- Seals a motor's power socket to its casing.
- Datum: the casing's flat pad, on the socket's axis.
- Casing: hole 29 mm across.
- Socket: metal base that seats directly on the pad, with a recess 37 mm across and 1.2 mm deep round a 28.4 mm pilot.
- Four M4 screws on a 32 mm square, outside the recess, close the joint.
- IP65, oil splashes, warm casing.
- 6,000 a year.

Metal meets metal at this joint, so the recess alone sets the squeeze, however hard the screws are tightened. A flat ring 1.5 mm thick in a 1.2 mm recess is pressed by 20 %.

The ring measures 35.6 mm outside and 29.6 mm inside. Its section, 3 × 1.5 = 4.5 mm², spreads to 3.75 mm wide when pressed. The recess offers 4.3 mm, so the rubber never fills it and the base can seat.

The inner edge lies outside the 29 mm hole, on solid pad. FKM stands the oil and the heat. A flat ring needs only a steel-rule die and sheet, with no mould.

The model, in build123d:

```python
"""Power gasket. Lies in a recess of the base, which seats on the pad and so squeezes it by a fifth."""

from build123d import *

M4_CLEAR = 4.5
GASKET_T = 1.5
POWER = dict(at=(-201, 19), flange=40, flange_top=5.8, screws=32, screw=4, clear=M4_CLEAR, tap=(4, 0.7, 8, 9.5), top=20, axis=40.5,
             hole=29, gasket=(35.6, 29.6), recess=37, spigot=24, bore=16, ring=23, cord=2, ring_at=12, turns=-1)  # M40 x 1.5 power socket
ABOVE = (Align.CENTER, Align.CENTER, Align.MIN)


def tube(outer, inner, length):
    with BuildPart() as ring:
        Cylinder(outer / 2, length, align=ABOVE)
        Hole(inner / 2)
    return ring.part


socket = POWER

result = tube(*socket["gasket"], GASKET_T)
```
